Twelve M3 screws come up through the hub of a quadcopter and need one common part to hold their threads, so that nobody has to reach a nut under the electronics. They stand at (±5.6, ±7.0), (±18, ±24) and (±15.25, ±15.25) mm from the centre. The first eight clamp the motor arms at about 1,170 N each; the last four pass right through and carry the circuit boards on spacers. The part lies on a flat carbon plate of about 50 x 60 mm, in the open air and wet grass. A 20 mm battery strap crosses it, mass is precious, and the yearly number is 3,000.

Threads in carbon laminate would crumble and steel would weigh nearly three times as much, so this is aluminium 6061-T6. It is milled from sheet and anodised against the wet.

It is 3 mm thick, one screw diameter of thread. The thread's shear area is roughly π × 3 × 3 × 0.75 = 21 mm², so 1,170 N gives about 55 MPa, well within the alloy's strength.

Material stays where the screws are: bosses of 3.5 mm radius at the outer and board screws, joined by hollow curves round a small hub. The hollow sides cost something. They leave only 0.8 mm beside each inner thread, so the tightening torque must be proved there.

All holes are tapped through and chamfered on both faces. The rims are broken by 0.3 mm for the strap.

CAD program (FreeCAD, mm):

```python
"""Brace. The nut plate that ties the four arms together; all its holes are tapped M3."""

import math
import FreeCAD as App
import Part
from FreeCAD import Vector

BRACE_T = 3
ARM_ANGLE = 38.5  # from the length axis
BOARD_PITCH = 30.5  # 30.5 x 30.5 flight controller pattern, M3
INNER_REACH = 9
INNER = (INNER_REACH * math.sin(math.radians(ARM_ANGLE)), INNER_REACH * math.cos(math.radians(ARM_ANGLE)))
OUTER = (18, 24)
BOARD = (BOARD_PITCH / 2, BOARD_PITCH / 2)
CORNERS = [(1, 1), (-1, 1), (-1, -1), (1, -1)]
INNER_HOLES, OUTER_HOLES, BOARD_HOLES = ([(i * x, j * y) for i, j in CORNERS] for x, y in (INNER, OUTER, BOARD))
CLAMP_HOLES = INNER_HOLES + OUTER_HOLES
THREAD_D = 3
THREAD_PITCH = 0.5
TAP_DRILL_D = THREAD_D - THREAD_PITCH
LEAD_IN = 0.3  # chamfer where a screw enters
EDGE_BREAK = 0.3
BOSS_R, BRACE_SIDE_R, BRACE_NECK_R, BRACE_END_R = 3.5, 12, 5, 14
BRACE_QUARTER = [-BRACE_SIDE_R, (*BOARD, BOSS_R), -BRACE_NECK_R, (*OUTER, BOSS_R), -BRACE_NECK_R, (*BOARD, BOSS_R), -BRACE_END_R]


def blend(before, radius, after):
    """The circle of that radius which touches both its neighbours."""
    start = Vector(before[0], before[1], 0)
    span = Vector(after[0], after[1], 0) - start
    near, far = abs(radius - before[2]), abs(radius - after[2])
    along = (near**2 - far**2 + span.Length**2) / (2 * span.Length)
    aside = math.copysign(math.sqrt(near**2 - along**2), radius)
    way = span * (1 / span.Length)
    centre = start + way * along + Vector(-way.y, way.x, 0) * aside
    return centre.x, centre.y, radius


def tangent(first, second):
    """The point where one circle touches the next."""
    start = Vector(first[0], first[1], 0)
    span = Vector(second[0], second[1], 0) - start
    return start + span * (abs(first[2]) / span.Length)


def arc(circle, start, end):
    """The arc from start to end, counterclockwise if the radius is positive, else clockwise."""
    x, y, radius = circle
    first = math.atan2(start.y - y, start.x - x)
    last = math.atan2(end.y - y, end.x - x)
    turn = math.copysign(1, radius)
    middle = first + turn * ((turn * (last - first)) % (2 * math.pi)) / 2
    through = Vector(x + abs(radius) * math.cos(middle), y + abs(radius) * math.sin(middle), 0)
    return Part.Arc(start, through, end).toShape()


def outline(items):
    """The face inside an outline of tangent arcs."""
    circles = [item if isinstance(item, tuple) else blend(items[k - 1], item, items[(k + 1) % len(items)])
               for k, item in enumerate(items)]
    points = [tangent(circles[k - 1], circle) for k, circle in enumerate(circles)]
    edges = [arc(circle, start, end) for circle, start, end in zip(circles, points, points[1:] + points[:1])]
    return Part.Face(Part.Wire(edges))


def reflected(items, x=1, y=1):
    return [(x * item[0], y * item[1], item[2]) if isinstance(item, tuple) else item for item in reversed(items)]


def from_half(half):
    return outline(half + reflected(half[1:-1], x=-1))


def from_quarter(quarter):
    return from_half(reflected(quarter[1:], y=-1) + quarter)


def rim(part):
    """The outer edges of the top and bottom faces."""
    return [e for e in part.Edges if isinstance(e.Curve, Part.Circle)]


def screw_holes(part, points, diameter, thickness, mouth):
    """The part with through holes, chamfered out to the mouth on both faces."""
    depth = (mouth - diameter) / 2
    lower = Part.makeCone(mouth / 2, diameter / 2, depth)
    middle = Part.makeCylinder(diameter / 2, thickness - 2 * depth, Vector(0, 0, depth))
    upper = Part.makeCone(diameter / 2, mouth / 2, depth, Vector(0, 0, thickness - depth))
    hole = middle.multiFuse([lower, upper])
    return part.cut([hole.translated(Vector(x, y, 0)) for x, y in points])


brace = from_quarter(BRACE_QUARTER).extrude(Vector(0, 0, BRACE_T))
brace = brace.makeChamfer(EDGE_BREAK, rim(brace))
brace = screw_holes(brace, CLAMP_HOLES + BOARD_HOLES, THREAD_D, BRACE_T, mouth=TAP_DRILL_D + 2 * LEAD_IN)

result = brace
Part.show(result)
```
